A car's cargo basket has two halves that would sag away from each other if their top rails were not tied together, one tie at the front and one at the back. Each tie joins two rails of 19.05 mm square tube lying in one line; measured from the middle between them, their level tops begin at ±121 mm, and an M8 bolt at ±150 mm crosses each through a 9 mm hole centred at ±150.5 mm, halfway up the tube. The pull is 1.7 kN, or 5 kN on bad roads, and must be taken without slack or clamping, since the hollow rails allow only 5 N m on the nuts; all parts carry 80 µm of powder, and 40,000 ties are needed a year for outdoor use. While the M8 bolts go in, the halves are still loose on the beam between them, and their outer ends can be lifted.

No slack means that the bolts must bear before any load comes. The tie's 9 mm holes are therefore 299 mm apart, 0.5 mm inward of each bolt. The bolt touches the outer edge of the tie's hole and the inner edge of the rail's. Between these edges powder leaves only 7.84 mm, so the halves are lifted, which brings the rails closer together, until the bolts are in; let down, they take up the slack.

A channel, open downward, straddles the rail and loads each bolt on both sides. In 1.9 mm sheet about 79 mm² is left at the holes, so 5 kN gives a mean of 63 MPa there. The bolts pull 5.4 mm below that section's centroid, and the bending adds about 98 MPa at the flanges' free edges, which makes about 160 MPa. The bearing on the flanges is about 165 MPa. Mild steel S235 is enough. At 335 mm long, it has 18 mm from each hole's centre to the end.

Inside it is 19.85 mm wide. The 0.8 mm of play takes four layers of powder, 0.32 mm in all, and the scatter of tube and die. The snug bolts draw the flanges in over what remains.

One die pierces, forms and parts it off. Water runs out of the open underside.

The model, in CadQuery:

```python
"""Stiffener. Lies on its web."""

import cadquery as cq

TUBE = 19.05
SHEET, SHEET_R = 1.9, 1.6  # thickness, inside bend radius
STIFFENER_L, M8_SPAN = 335, 300
STIFFENER_PLAY = 0.8  # room for four layers of powder and the scatter of tube and die
M8_BOLT = (8, 13, 5.3, 40)
M8_HOLE = 9
M8_PLAY = (M8_HOLE - M8_BOLT[0]) / 2
STIFFENER_SPAN = M8_SPAN - 2 * M8_PLAY
STIFFENER_W, STIFFENER_H = TUBE + STIFFENER_PLAY + 2 * SHEET, TUBE + SHEET
STIFFENER_HOLE_Z = SHEET + TUBE / 2


def channel(length, width, height):
    """Bent sheet: the web's outside lies on the XY plane, the flanges rise from it."""
    inside = (
        cq.Workplane("XY", origin=(0, 0, SHEET))
        .box(length, width - 2 * SHEET, height - SHEET, centered=(True, True, False))
        .edges("|X and <Z")
        .fillet(SHEET_R)
    )
    return (
        cq.Workplane("XY")
        .box(length, width, height, centered=(True, True, False))
        .edges("|X and <Z")
        .fillet(SHEET_R + SHEET)
        .cut(inside)
    )


holes = (
    cq.Workplane("XZ", origin=(0, 0, STIFFENER_HOLE_Z))
    .rarray(STIFFENER_SPAN, 1, 2, 1)
    .circle(M8_HOLE / 2)
    .extrude(STIFFENER_W, both=True)
)
stiffener = channel(STIFFENER_L, STIFFENER_W, STIFFENER_H).cut(holes)

result = stiffener
```
